- Sweeps dirt from corners and edges into the path of a cleaning robot. It turns about an upright shaft at 140 rpm, anticlockwise seen from above.
- Datum: the shaft's axis, floor at z = 0.
- The shaft ends at z = 10.5 in a 4.6 mm square, 7 mm long, tapered 0.5° a side, with a hole for a 2.2 mm screw in its end.
- Above lies a dish in the robot's belly: floor at z = 17.5, open to a radius of about 23 at the belly, z = 10. A fixed ring of radius 13.1 to 14.2 comes down to z = 15.9. At one place a fixed rib, from radius 17.2 out to the dish's wall, comes down to z = 12.4.
- Bristles are bought tufts, 3 mm thick and 66 mm long. They must reach a radius of about 85 and lie on the floor.
- Jam torque: 0.17 N m. Hair, grit and water.
- The user replaces it with a screwdriver.
- 60,000 a year, plus spares.

The brush hits chair legs all day, so the body is PA6, which is tough and wears well; it is injection moulded.

A hub of 25 mm carries three arms that slope down 15°. The slope does two things. The arms leave the dish below the belly's edge, and the tufts point about 9 mm under the floor, so they bend and lie flat on it. The arms end 30.5 mm out, measured along their slope, and still clear the floor by about 2.5 mm. Each has a 3 mm hole, 11.5 mm deep, for its tuft; these are drilled after moulding.

A tapered square socket, 4.66 mm at its narrow end, takes the torque. The central screw only carries the brush's weight, and its head is sunk from below.

The hub's top edge ends 0.4 mm below the fixed ring and 0.8 mm inside it, a narrow gap for hair, and three small hooks between the arms catch strands before they reach it. Inside, the hub is hollowed to a 1.7 mm wall, to avoid sink marks.

CAD program (build123d, mm):

```python
"""Side brush."""

import math
from build123d import *

DRAFT = 1
CLEAR = 2.4
SINK = 4.8
BRUSH_HUB_D = 25
BRUSH_ARMS = 3
SLEEVE_R = 30.5
BRUSH_SLOPE = 15
BRUSH_ROOT_Z = 13


def outline(*corners):
    """A flat face through corners (x, y) or (x, y, radius)."""
    face = Face(Wire.make_polygon([c[:2] for c in corners]))
    for c in corners:
        if len(c) > 2 and c[2]:
            face = face.fillet_2d(c[2], [face.vertices().sort_by_distance((*c[:2], 0))[0]])
    return face if face.normal_at().Z > 0 else -face


def prism(face, z0, z1, draft=DRAFT):
    """The face at z0, extruded to z1; it narrows on the way by the draft."""
    solid = Solid.extrude(face.moved(Pos(0, 0, z0)), (0, 0, z1 - z0))
    sides = [f for f in solid.faces() if abs(f.normal_at().Z) < 0.5]
    return solid.draft(sides, Plane((0, 0, z0), z_dir=(0, 0, z1 - z0)), draft) if draft else solid


def pad(x0, x1, y0, y1, z0, z1, r=0, draft=DRAFT):
    return prism(outline((x0, y0, r), (x1, y0, r), (x1, y1, r), (x0, y1, r)), z0, z1, draft)


def post(at, d, z0, z1, draft=DRAFT):
    plane, high = Plane((*at, z0), z_dir=(0, 0, z1 - z0)), abs(z1 - z0)
    return Solid.make_cone(d / 2, d / 2 - high * math.tan(math.radians(draft)), high, plane) if draft else Solid.make_cylinder(d / 2, high, plane)


def rod(at, d, z0, z1):
    return post(at, d, z0, z1, 0)


def turned(*profile, at=(0, 0), start=0, arc=360):
    """A profile of (r, z) or (r, z, radius) revolved about an upright axis."""
    return Solid.revolve(Plane.XZ * outline(*profile), arc, Axis.Z).moved(Pos(*at) * Rot(0, 0, start))


def sunk(at, mouth, floor, through):
    """A counterbore from mouth to floor, and the screw's passage."""
    return [post(at, SINK, floor, mouth, -DRAFT), rod(at, CLEAR, floor, through)]


def join(*solids):
    add(list(solids))


def cut(*solids):
    add(list(solids), mode=Mode.SUBTRACT)


BRUSH_ARM = Pos(0, 0, BRUSH_ROOT_Z) * Rot(0, 90 + BRUSH_SLOPE, 0)  # z runs out along an arm
ARM_TURNS = [Rot(0, 0, 360 * k / BRUSH_ARMS) for k in range(BRUSH_ARMS)]
TUFT_D, TUFT_ROOT = 3, 19

r = BRUSH_HUB_D / 2
with BuildPart() as brush:
    add(turned((0, 5.6), (7, 5.6, 1.5), (r - 0.05, 8), (r, 10.5), (r - 0.1, 15.5), (0, 15.5)))
    for turn in ARM_TURNS:
        join(turn * BRUSH_ARM * rod((0, 0), 5.2, 6, SLEEVE_R),
             turn * Rot(0, 0, 60) * prism(outline((r - 1, -3), (r + 3.2, 1), (r + 2.8, 3.4), (r + 1.2, 1.4), (r - 1, 1.6)), 12.5, 15.5, 0))  # arm, and hook against hair
    cut(turned((r - 1.7, 15.5), (r - 1.9, 9.2), (6.4, 7.4), (4.4, 7.4), (4.2, 15.5)))
    cut(*[turn * BRUSH_ARM * rod((0, 0), TUFT_D, TUFT_ROOT, SLEEVE_R + 1) for turn in ARM_TURNS],
        pad(-2.33, 2.33, -2.33, 2.33, 10.5, 16, 0.6, -0.5), *sunk((0, 0), 5, 8.6, 11))

result = brush.part
```
